Upper shell of a drone's left front arm, 200,000 a year; a separate floor closes it from below. Datum: the rotor axis, x outward along the arm, y to the left looking outward, z from the arm's underside.

- Pivot at x = -74.5: a 5.4 mm post with its seat at z = 2.3. Stay below z = 11.9 there. A sprung ring, 8.2 mm across, presses down at z = 8.4 with two 45-degree ridges, 0.7 mm high. They lie at 25.5 degrees to x when the arm is open and at -79.5 when folded.
- Stops: open, on the -y side, 8 to 9.4 mm from the pivot; folded, on the +y side at 17 mm. A 15 N push acts at the rotor.
- Drive: a 17 mm cup under the rotor, cut back to a radius of 7.6 mm beside the floor's two outer screws, with a 14.6 mm ring on top up to z = 16.6. A 7 mm motor, which gets warm, lies from x = -8.6 to -28.6 in an 8.4 mm wide sleeve. Its leads leave behind the pivot.
- A guard's tongue, 4.8 x 0.8 mm, hooks on just outside the drive, at a radius of 9.8 to 11 mm.
- Floor: thread-forming screws hold it from below. Two of 1.4 x 5 mm stand at x = -68 and -35 on y = 0, where the floor's seats are at z = 4.6 and 2.3; 4 mm of each enters the shell. Two of 1.2 x 4 mm stand at x = 8.55, y = 3.85 and -3.85, where its top is at z = 1.8; 3.2 mm of each enters.

Low mass at the end of a long lever calls for a thin hollow shell. I mould it in ABS with 0.9 mm walls, open below so that the drive drops in. The beam is 10.4 mm wide and 13 mm high. The pod is 19.2 mm across, and a 14.8 mm mouth in its roof locates the drive's ring.

The stops decide the root. The push puts 15 x 74.5 / 8.7 = 128 N on the open stop and 15 x 74.5 / 17 = 66 N on the folded one. So the wall is 1.4 mm thick at the open stop. Cross webs at 10 and 17 mm from the pivot carry the force to the other wall, with room under them for the leads.

The root's top drops to 11.5 mm to pass under the body's limit. In it is an 8.5 mm pocket with two grooves, at 28.5 and -82.5 degrees. Each is 3 degrees past its stop, so the ridges press the arm home.

Four pairs of slots over the motor let heat out. A slotted lug outside the pod takes the guard.

The part in build123d (millimetres):

```python
"""Front arm A."""

from functools import cache
from math import cos, hypot, radians, sin, tan
from typing import NamedTuple
from build123d import *

THIN_WALL = 0.9
DRAFT = 0.6
LEAD_IN = 0.3
SHUT_OFF = 3.5  # lean of a notch's edges, where the mould's halves shut on each other
THIN_CORNER_R = 0.45
CUT = Mode.SUBTRACT
PILOT_D = 1.1
PILOT_L = 4.7
BOSS_D = 3.0
SMALL_L = 4
SMALL_HEAD_H = 1.0
SMALL_PILOT_D = 0.95


class Arm(NamedTuple):
    """An arm on the +x side. Its own frame: origin under the rotor, x outward along the arm."""
    pivot_y: float
    base: float  # height of its underside
    length: float  # from pivot to rotor
    angle: float  # open, from +x
    fold: float  # swing from open to where it lies against the body, its propeller stowed
    under_ramp: tuple  # from the pivot: where the underside drops from the root
    top_ramp: tuple  # where the top rises from the root, and the skew of that step
    vents: tuple  # from the rotor
    vent_length: float
    leg: float
    rim: float  # how far the floor's rim reaches up into the pod
    gate: tuple  # the sector of the eye that is open for the leads


FRONT = Arm(-28, 34, 74.5, -25.5, 105, (11.5, 16.5), (16, 19.5, 0.45), (14, 19, 24, 29), 3.0, 34, 6.3, (190, 250))
ARM_W, ARM_H, ARM_EDGE = 10.4, 13, 0.5
ROOT_LOW, ROOT_TOP, ROOT_ROOF = 2.3, 11.5, 1.4
VENT_W, VENT_Y = 1.5, 1.9
ROOT_HOLE, ROOT_HOLE_D = (8.3, 2.9), 1.5
POD_D, POD_SEAM, POD_H, POD_CEILING, POD_MOUTH_D = 19.2, 14.5, 16.3, 14.4, 14.8
LUG = [(6.8, -6.6), (12.1, -3.7), (12.1, 3.7), (6.8, 6.6)]  # socket for a propeller guard
LUG_H, LUG_GROOVE_R, LUG_GROOVE_DEPTH = 7, (9.8, 11), 0.6
GUARD_SLOT_W = 5  # the guard's tongue goes right through the lug and hooks under it
LUG_SCREWS, LUG_BOSS_D = [(8.55, -3.85), (8.55, 3.85)], 2.8  # hold the floor up under the pod
PLATE_T = 1.2
PLATE_PLAY = 0.1
POD_FLOOR = 1.8
ROOT_SCREW, BEAM_SCREW, CUP_H = 6.5, 35, 2.3  # from the pivot, from the rotor
FOLD_STOP, WEB_Z = 17, 7  # from the pivot: where a folded front arm meets the hull; the leads pass under the webs
OPEN_WEB = 10
POST_D = 5.4
SEAT_Z = ROOT_LOW - 0.02
JOURNAL_PLAY = 0.1
POCKET_D, DETENT_Z, GATE_TOP = 8.5, 8.4, 6.9
RIDGE_R = 3.4
RIDGE_FLAT = 0.6
GROOVE_H = 0.55
DETENT_BIAS = 3  # each groove lies so many degrees past its stop, so that the ridge stays on the flank and presses the arm against the stop


def lean(height, draft=DRAFT):
    return abs(height) * tan(radians(draft))


def rect(x0, y0, x1, y1):
    (x0, x1), (y0, y1) = sorted((x0, x1)), sorted((y0, y1))
    return [(x0, y0), (x1, y0), (x1, y1), (x0, y1)]


def polar(r, angle, about=(0, 0)):
    return about[0] + r * cos(radians(angle)), about[1] + r * sin(radians(angle))


def inset(points, by):
    """An anticlockwise outline with each side moved inward."""
    moved = []
    for before, corner, after in zip([points[-1], *points], points, [*points[1:], points[0]]):
        a, b = (Vector(corner) - Vector(before)).normalized(), (Vector(after) - Vector(corner)).normalized()
        shift = Vector(-a.Y - b.Y, a.X + b.X) * (by / (1 + a.dot(b)))
        moved.append((corner[0] + shift.X, corner[1] + shift.Y))
    return moved


class Stack(BasePartObject):
    """A ruled loft through outlines, each given with its height."""

    def __init__(self, *levels, mode=Mode.ADD):
        wires = [Wire.make_polygon([(x, y, z) for x, y in points]) for points, z in levels]
        super().__init__(Solid.make_loft(wires, ruled=True), mode=mode)


class Rib(Stack):
    """An outline drawn from z0 to z1, narrowing by the draft."""

    def __init__(self, points, z0, z1, draft=DRAFT, mode=Mode.ADD):
        super().__init__((points, z0), (inset(points, lean(z1 - z0, draft)), z1), mode=mode)


class Boss(BasePartObject):
    """A round boss or core pin of diameter d at z0, narrowing toward z1 by the draft."""

    def __init__(self, d, z0, z1, draft=DRAFT, mode=Mode.ADD):
        seat = Plane((0, 0, z0), x_dir=(1, 0, 0), z_dir=(0, 0, z1 - z0))
        r, height = d / 2, abs(z1 - z0)
        pin = Solid.make_cone(r, r - lean(height, draft), height, seat) if draft else Solid.make_cylinder(r, height, seat)
        super().__init__(pin, mode=mode)


class Mouth(Boss):
    """The lead-in of a hole of diameter d that starts at z and runs up (way 1) or down (-1)."""

    def __init__(self, d, z, way):
        super().__init__(d + 2 * LEAD_IN, z, z + way * (LEAD_IN + 0.05), 45, mode=CUT)


class Profile(BasePartObject):
    """An outline on a plane, drawn from start to end along the plane's normal."""

    def __init__(self, points, plane, start, end, mode=Mode.ADD):
        face = Face(Wire.make_polygon([plane.from_local_coords((u, v, start)) for u, v in points]))
        super().__init__(Solid.extrude(face, plane.z_dir * (end - start)), mode=mode)


def below(line, floor=-60):
    """The outline of all that lies under a line."""
    return [(line[0][0], floor), (line[-1][0], floor), *reversed(line)]


def brows(form):
    """The edges where a form's top meets its sides."""
    top = form.faces().filter_by(lambda face: face.normal_at().Z > 0.2).edges()
    sides = form.faces().filter_by(lambda face: abs(face.normal_at().Z) < 0.1).edges()
    return [edge for edge in top if edge in sides]


def detent_ridge(inner, outer, height):
    """A ridge between two radii that hangs under z = 0, or the groove for it. It widens outward, so that its flanks bear all along."""
    corners = [(-RIDGE_FLAT / 2 - height, 0), (-RIDGE_FLAT / 2, -height), (RIDGE_FLAT / 2, -height), (RIDGE_FLAT / 2 + height, 0)]
    return Solid.make_loft([Wire.make_polygon([(r, y * r / RIDGE_R, z) for y, z in corners]) for r in (inner, outer)], ruled=True)


def underside(arm, lift=0.0):
    """x, z of an arm's underside, from behind its eye to beyond its pod."""
    start, end = (s - arm.length for s in arm.under_ramp)
    return [(-arm.length - 30, ROOT_LOW + lift), (start, ROOT_LOW + lift), (end, lift), (40, lift)]


def beam_outline(arm, depth, z):
    with BuildSketch(Plane.XY.offset(z)) as outline:
        SlotCenterPoint((-arm.length / 2, 0), (0, 0), ARM_W - 2 * depth)
    return outline.sketch


@cache
def arm_form(arm, depth=0.0):
    """The skin of an arm's beam and pod, or the room so far inside it."""
    share, low = depth / THIN_WALL, -1
    top, root = ARM_H - depth, ROOT_TOP - share * ROOT_ROOF
    start, end, skew = arm.top_ramp
    shift = share * 0.6 - arm.length
    step = [(-arm.length - 20, root), (start + shift, root), (end + shift, top), (end + shift, top + 3), (-arm.length - 20, top + 3)]
    with BuildPart() as form:
        extrude(beam_outline(arm, depth - lean(low), low), amount=top - low, taper=DRAFT)
        if not depth:
            fillet(form.edges().group_by(Axis.Z)[-1], ARM_EDGE)
        extrude(Face(Wire.make_polygon([(x - 8 * skew, -8, z) for x, z in step])), amount=16 * hypot(1, skew), dir=(skew, 1, 0), mode=CUT)
        if depth == THIN_WALL:
            fillet(brows(form), THIN_CORNER_R)
        r = POD_D / 2 - depth
        wall = [(0, low), (r + lean(low), low), (r - lean(POD_SEAM), POD_SEAM)]
        roof = [(r - 0.32, POD_SEAM), (r - 0.35, POD_H - 0.9), (r - 1.5, POD_H), (0, POD_H)]
        ceiling = POD_H - share * (POD_H - POD_CEILING)
        with BuildSketch(Plane.XZ):
            Polygon(*([*wall[:2], (r - lean(ceiling), ceiling), (0, ceiling)] if depth else wall + roof), align=None)
        revolve(axis=Axis.Z)
    return form.part


def lead_gate(arm):
    """The notch in the eye that the motor leads leave by."""
    first, last = arm.gate
    pivot = (-arm.length, 0)
    with BuildPart() as notch:
        Rib([polar(2, (first + last) / 2, pivot), *[polar(8, first + (last - first) * k / 3, pivot) for k in range(4)]], GATE_TOP, ROOT_LOW - 1, -SHUT_OFF)
    return notch.part


def arm_screws(arm):
    """Where the lower shell is screwed on, with the height of its underside there."""
    return [(ROOT_SCREW - arm.length, 0, ROOT_LOW), (-BEAM_SCREW, 0, 0)]


def under_lug(play=0.0):
    """In plan, the part of the pod's rim that belongs to the floor."""
    x, y = LUG[0]
    return rect(x - play, y - play, 30, play - y)


def lug_slot():
    """The groove along the pod on top of the lug, and the slot in its middle for a guard's tongue."""
    inner, outer = LUG_GROOVE_R
    with BuildPart() as slot:
        Rib(inset(LUG, 0.6), LUG_H - LUG_GROOVE_DEPTH, LUG_H, 0)
        Rib(rect(0, -GUARD_SLOT_W / 2, 15, GUARD_SLOT_W / 2), -1, LUG_H, -DRAFT)
        Boss(2 * outer, -1, LUG_H, -DRAFT, mode=Mode.INTERSECT)
        Boss(2 * inner, -1, LUG_H, 0.5, mode=CUT)
    return slot.part


@cache
def upper_arm_shell(arm):
    with BuildPart() as webs:  # they carry the stops' force across the beam
        if arm is FRONT:
            with Locations((FOLD_STOP - arm.length, 0)):
                Rib(rect(-0.55, -ARM_W, 0.55, ARM_W), PLATE_T + 0.3, ARM_H, -DRAFT)
                Rib(rect(-2, -2 * ARM_W, 2, -1.8), 0, WEB_Z, mode=CUT)
            Rib(rect(4 - arm.length, -ARM_W, 13 - arm.length, -3.8), ROOT_LOW + PLATE_T + 0.2, ARM_H, -DRAFT)  # a thicker wall at the open arm's stop
            with Locations((OPEN_WEB - arm.length, 0)):
                Rib(rect(-0.75, -ARM_W, 0.75, ARM_W), WEB_Z, ARM_H, -DRAFT)
        with Locations(*[(x, y) for x, y, _ in arm_screws(arm)]):
            Rib(rect(-0.55, -ARM_W, 0.55, ARM_W), WEB_Z, ARM_H, -DRAFT)
        with Locations((-arm.length, 0)):  # round the detent's pocket
            Boss(ARM_W, DETENT_Z - ROOT_ROOF, ROOT_TOP, -DRAFT)
        with Locations(*LUG_SCREWS):
            Boss(LUG_BOSS_D, 0, POD_H, -DRAFT)
        add(arm_form(arm, THIN_WALL / 2), mode=Mode.INTERSECT)
    with BuildPart() as shell:
        add(arm_form(arm))
        Rib(LUG, 0, LUG_H)
        add(arm_form(arm, THIN_WALL), mode=CUT)
        add(webs.part)
        Profile(below(underside(arm)), Plane.XZ, -20, 20, mode=CUT)
        Rib(under_lug(PLATE_PLAY), POD_FLOOR, -1, -SHUT_OFF, mode=CUT)
        with Locations(*LUG_SCREWS):
            Boss(SMALL_PILOT_D, 0, SMALL_HEAD_H + SMALL_L + 0.6, 0, mode=CUT)
        add(lug_slot(), mode=CUT)
        Boss(POD_MOUTH_D, POD_CEILING, POD_H + 1, 0, mode=CUT)
        with PolarLocations(POD_D / 2 - 0.1, 2, -45, 180):  # nicks across the pod's seam
            Rib(rect(-0.32, -0.3, 1, 0.3), POD_SEAM - 1.3, POD_H, 0, mode=CUT)
        with BuildSketch(Plane.XY.offset(ARM_H - 2)):
            with Locations(*[(-x, 0) for x in arm.vents]), GridLocations(0, 2 * VENT_Y, 1, 2):
                RectangleRounded(arm.vent_length, VENT_W, 0.4)
        extrude(amount=3, mode=CUT)
        for x, y, z in arm_screws(arm):
            with Locations((x, y)):
                Boss(BOSS_D, z + CUP_H, (ROOT_TOP if z else ARM_H) - 0.5, -DRAFT)
                Boss(PILOT_D, z + CUP_H, z + CUP_H + PILOT_L, 0, mode=CUT)
        add(lead_gate(arm), mode=CUT)
        with Locations((-arm.length, 0)):  # the upper journal, and the pocket with its grooves for the open and the folded arm
            roof, bias = DETENT_Z - ROOT_ROOF, DETENT_BIAS if arm.fold > 0 else -DETENT_BIAS
            bore = POST_D - 2 * lean(roof - SEAT_Z, 0.5) + JOURNAL_PLAY
            Boss(POCKET_D, DETENT_Z, ROOT_TOP + 1, -DRAFT, mode=CUT)
            Boss(bore, roof, ROOT_TOP, 0, mode=CUT)
            Mouth(bore, roof, 1)
            for angle in (arm.angle - bias, arm.angle + arm.fold + bias):
                with Locations((0, 0, DETENT_Z)), PolarLocations(0, 2, -angle):
                    add(detent_ridge(2.3, POCKET_D / 2 - 0.2, GROOVE_H), mode=CUT)
            if arm is FRONT:
                with Locations(ROOT_HOLE):
                    Boss(ROOT_HOLE_D, ROOT_TOP - 1.5, ROOT_TOP + 1, 0, mode=CUT)
    return shell.part


result = upper_arm_shell(FRONT)
```
